Where the ram leaves the tube of our solar tracker's tilt strut, it needs a guide, which also carries the rubber wiper.

From the tube's end face and axis: the tube is 62 x 42 mm outside and 58 x 36 mm inside. Four corner blocks with M4 threads, at 24.5 and 14.5 mm from the axis, fill its bore beyond 20.9 and 10.9 mm. The anodised aluminium ram is 50 x 24 mm with 7 mm corners and slides 181 mm at about 2 mm/s. Fully out, a magnet holder on its broad side comes to 9.5 mm below the end face. Fully in, the ram's eye stops 7.3 mm above it.

The wiper is a 3 mm sheet, to be held at 2.4 mm under the screws' heads. Pins at both ends of the strut stop the ram from turning, so the side load is little more than its own weight. It works outdoors, at -5 to 35 °C, without regular greasing. Plan for 2,000 a year.

Acetal slides on anodised aluminium without grease, and moulding forms the flange, tongues and screw seats in one piece.

A 3.5 mm flange covers the tube's end. Four tongues reach 8.5 mm into the bore, between the corner blocks, and lengthen the guide to 12 mm. They stop there because the magnet holder comes to 9.5 mm and would soon strike a longer tongue on its side.

The tongues are thin walls with small ribs that centre them in the tube, with 0.05 mm a side at the flange. Solid tongues would be thick and sink as they cool.

The opening has 0.5 mm a side round the ram at its inner end. The draft closes that to just under 0.4 mm at the mouth, so the ram is held closest at the outer end.

Four bosses, 6.2 mm across and 2.4 mm high, stand on the flange. The screws seat on them, so tightening cannot crush the wiper further than the 2.4 mm asked for.

The model, in CadQuery:

```python
"""Rod guide."""

import cadquery as cq

CAST_BLEND = 0.8
CASE_WIDTH = 62
TUBE_DEPTH = 42
TUBE_WALL = 2
TUBE_FACE = 3
PORTS = [(x, y) for x in (-24.5, 24.5) for y in (-14.5, 14.5)]
ROD_WIDTH = 50
ROD_DEPTH = 24
ROD_R = 7
GUIDE_FLANGE = 3.5
GUIDE_TONGUE = 8.5  # ends short of the magnet's holder
GUIDE_PLAY = 0.5
WIPER_GAP = 2.4
WIPER_BOSS_D = 6.2
SIDES = (1, -1)  # right, left
CENTRE = [(0, 0)]


def pads(width, height, r, length, taper, at=CENTRE):
    """Rounded blocks that stand on the XY plane and narrow toward their far end."""
    outline = cq.Sketch().rect(width, height).vertices().fillet(r)
    pad = cq.Workplane("XY").placeSketch(outline).extrude(length, taper=taper).val()
    return cq.Workplane("XY").pushPoints(at).eachpoint(lambda loc: pad.moved(loc))


def inside_corner(edge):
    """The feet of the bosses and of the tongues, and the corners between tongues and ribs."""
    c = edge.Center()
    x, y = abs(c.x), abs(c.y)
    if abs(c.z - GUIDE_FLANGE) < 0.01:
        return 21 < x < 28 and 12.5 < y < 18
    if abs(c.z) < 0.01:
        return (x < 17.5 and 12.5 < y < 18.5) or (25.5 < x < 29.5 and y < 5.5)
    if abs(c.z + GUIDE_TONGUE / 2) < 0.5:
        return (x < 15 and 15 < y < 15.3) or (27.5 < x < 27.8 and y < 1.5)
    return False


body = (
    pads(CASE_WIDTH, TUBE_DEPTH, 5, GUIDE_FLANGE, 2)
    .union(pads(34, 4.4, 1, -GUIDE_TONGUE, 0.6, [(0, s * (ROD_DEPTH / 2 + 1)) for s in SIDES]))
    .union(pads(2, 4, 0.9, -GUIDE_TONGUE, 0.6, [(x, s * (TUBE_DEPTH / 2 - TUBE_FACE - 2.05)) for x in (-13, 0, 13) for s in SIDES]))
    .union(pads(4.4, 10, 1, -GUIDE_TONGUE, 0.6, [(s * (ROD_WIDTH / 2 + 0.5), 0) for s in SIDES]))
    .union(pads(3, 2, 0.9, -GUIDE_TONGUE, 0.6, [(s * (CASE_WIDTH / 2 - TUBE_WALL - 1.55), 0) for s in SIDES]))
)

rod = pads(
    ROD_WIDTH + 2 * GUIDE_PLAY, ROD_DEPTH + 2 * GUIDE_PLAY, ROD_R + GUIDE_PLAY, GUIDE_TONGUE + GUIDE_FLANGE, 0.6
).translate((0, 0, -GUIDE_TONGUE))
body = body.cut(rod)

# the screws seat on these, and squeeze the wiper by a fifth
bosses = (
    cq.Workplane("XY", origin=(0, 0, GUIDE_FLANGE))
    .pushPoints(PORTS)
    .circle(WIPER_BOSS_D / 2)
    .extrude(WIPER_GAP, taper=1)
)
body = body.union(bosses)
body = body.edges().filter(inside_corner).fillet(CAST_BLEND)

# the tube's walls trim the blends below the flange
tube = (
    cq.Workplane("XY")
    .rect(CASE_WIDTH, TUBE_DEPTH)
    .rect(CASE_WIDTH - 2 * TUBE_WALL, TUBE_DEPTH - 2 * TUBE_FACE)
    .extrude(-GUIDE_TONGUE)
)
screws = cq.Workplane("XY").pushPoints(PORTS).circle(4.2 / 2).extrude(GUIDE_FLANGE + WIPER_GAP)

result = body.cut(tube).cut(screws)
```
